A gripper's hardened piston rod, 42.9 mm in diameter, leaves its air cylinder through the aluminium roof. Design what guides and seals it there.

The seat in the roof is 80 H7, 11 mm deep, open toward the cylinder and closed by a shoulder at the far end. The piston comes up flush against the roof, so nothing may stand out of the seat. Pressure is up to 8 bar from the cylinder side. The rod moves 30 mm at 24 mm/s, with PTFE grease. The body may reach 60 °C.

It has to be renewable without scrapping the housing. Use stock O-rings: 42 × 3 on the rod and 76 × 2 in the seat.

Steel sliding in aluminium would wear the costly piece, so a phosphor bronze ring takes the wear. It is turned in one chucking, which keeps bore and seat concentric.

It is 10.5 mm long, so its end stays 0.5 mm inside the seat. The bore is 43 mm. The outside is 80.09 mm, 0 to 0.03 under, which makes it 0.03 to 0.09 tight in the H7 seat. Aluminium grows more than bronze, by less than 0.02 mm over this diameter up to 60 °C, so it stays tight. Air pushes it onto the shoulder, never out.

Both seal grooves lie at mid-length, one inside and one outside, so there is equal land on each side. The inner is 47.9 mm across and squeezes the 3 mm ring by 0.5. The outer is 76.8 mm and squeezes the 2 mm ring by 0.4. All rims are chamfered 0.5 for pressing in.

The model, in FreeCAD:

```python
"""Rod bush. The origin is its middle, where both seal grooves lie."""

import FreeCAD as App
import Part
from FreeCAD import Vector

EDGE = 0.5
ROD_BORE = 43
BUSH_SEAT_D = 80
BUSH_TIGHT = 0.09
BUSH_H = 10.5
BUSH_D = BUSH_SEAT_D + BUSH_TIGHT
BUSH_GROOVE_W = 2.7
BUSH_GROOVE_D = 76.8
ROD_GROOVE_W = 4
ROD_GROOVE_D = 47.9


def cylinder(diameter, height):
    """A cylinder along z with its middle at the origin."""
    return Part.makeCylinder(diameter / 2, height, Vector(0, 0, -height / 2))


bush = cylinder(BUSH_D, BUSH_H).cut(cylinder(ROD_BORE, BUSH_H))
bush = bush.makeChamfer(EDGE, [e for e in bush.Edges if isinstance(e.Curve, Part.Circle)])
bush = bush.cut(cylinder(ROD_GROOVE_D, ROD_GROOVE_W))
groove = cylinder(2 * BUSH_D, BUSH_GROOVE_W).cut(cylinder(BUSH_GROOVE_D, BUSH_GROOVE_W))
bush = bush.cut(groove)

result = bush
Part.show(result)
```
